Four planet gears run on pins that stand out of a carrier plate. This piece ties the pins' free ends together and keeps the planets from coming off.
- The pins sit on a 25.6 mm radius, 90 degrees apart. Each has a 10 mm shoulder that our piece stops on, and beyond it a head of 8.02 mm, 3.7 mm long.
- A sun gear, 27.2 mm over its teeth, passes through the middle at another speed.
- Ring gear teeth surround it, with a free bore of 75.2 mm.
- Behind it a bronze washer, 27.6 x 42 mm, may rub on its rear face; nothing may stand proud there.
- From the pins' shoulders to that washer there is 4.5 mm, and some end play must remain.
- Each pin carries up to 830 N, mostly into the carrier. Grease; 1,000 a year.

A flat ring, 4 mm thick, does the job. It leaves 0.5 mm of end play to the washer, and the pin heads end 0.3 mm below its rear face. The bore of 28.5 mm clears the sun by 0.65 mm all round. The outside is 66 mm, with 3.4 mm of metal beyond each hole and 4.6 mm of air to the ring's teeth.

Only the press fit on the pins holds it, so the four 8 mm holes are reamed in one set-up; a spacing error would bend the pins. Their front mouths open to 8.6 mm to guide the heads in and let the shoulders seat. The holes begin at a radius of 21.6 mm, just outside the washer's rim at 21, so the washer rubs on an unbroken face. If half of a pin's load came here, the hole would see less than 20 MPa. I turn it from 42CrMo4 bar, which keeps its grip on the pins.

CAD program (build123d, mm):

```python
"""Output cheek."""

import math
from build123d import *

FRAME = 95
EDGE = 0.5
MODULE = 0.8
OUTPUT_SUN_TEETH = 32
OUTPUT_PLANET_TEETH = 32
OUTPUT_PLANETS = 4
OUTPUT_PIN_R = MODULE * (OUTPUT_SUN_TEETH + OUTPUT_PLANET_TEETH) / 2
CARRIER_D = 66
CHEEK_BORE, CHEEK_T = 28.5, 4  # a cheek on the pins' rear ends shuts each carrier
PIN_SEAT_D = 8


def polar(r, angle):
    return r * math.cos(math.radians(angle)), r * math.sin(math.radians(angle))


def contour(*corners, bore=False):
    """A turned contour from front to rear, as (diameter, z). A corner's third size is its chamfer."""
    beyond = 2 * FRAME if bore else 0
    path = [(beyond, corners[0][1]), *corners, (beyond, corners[-1][1])]
    points = []
    for before, corner, after in zip(path, path[1:], path[2:]):
        d, z = corner[:2]
        if len(corner) == 2:
            points.append((d, z))
            continue
        for other in (before, after):
            way = Vector((other[0] - d) / 2, other[1] - z).normalized() * corner[2]
            points.append((d + 2 * way.X, z + way.Y))
    return points


def plain(d, length, edge=EDGE, bore=False):
    return contour((d, 0, edge), (d, length, edge), bore=bore)


def half_section(outside, inside=None):
    inside = inside or [(0, outside[0][1]), (0, outside[-1][1])]
    with BuildSketch(Plane.XZ) as section:
        Polygon(*[(d / 2, z) for d, z in inside[:1] + outside + inside[:0:-1]], align=None)
    return section.sketch


def frontward(x, y, z):
    """A place on a face that looks to the front."""
    return Location((x, y, z), (0, 180, 0))


PIN_MOUTH_D = PIN_SEAT_D + 0.6
OUTPUT_PINS = [polar(OUTPUT_PIN_R, 360 * k / OUTPUT_PLANETS) for k in range(OUTPUT_PLANETS)]
CHEEK_OUTSIDE, CHEEK_INSIDE = plain(CARRIER_D, CHEEK_T), plain(CHEEK_BORE, CHEEK_T, bore=True)
pins = OUTPUT_PINS

with BuildPart() as cheek:
    revolve(half_section(CHEEK_OUTSIDE, CHEEK_INSIDE))
    with Locations(*[frontward(x, y, 0) for x, y in pins]):
        CounterSinkHole(PIN_SEAT_D / 2, PIN_MOUTH_D / 2, CHEEK_T, 90)

result = cheek.part
```
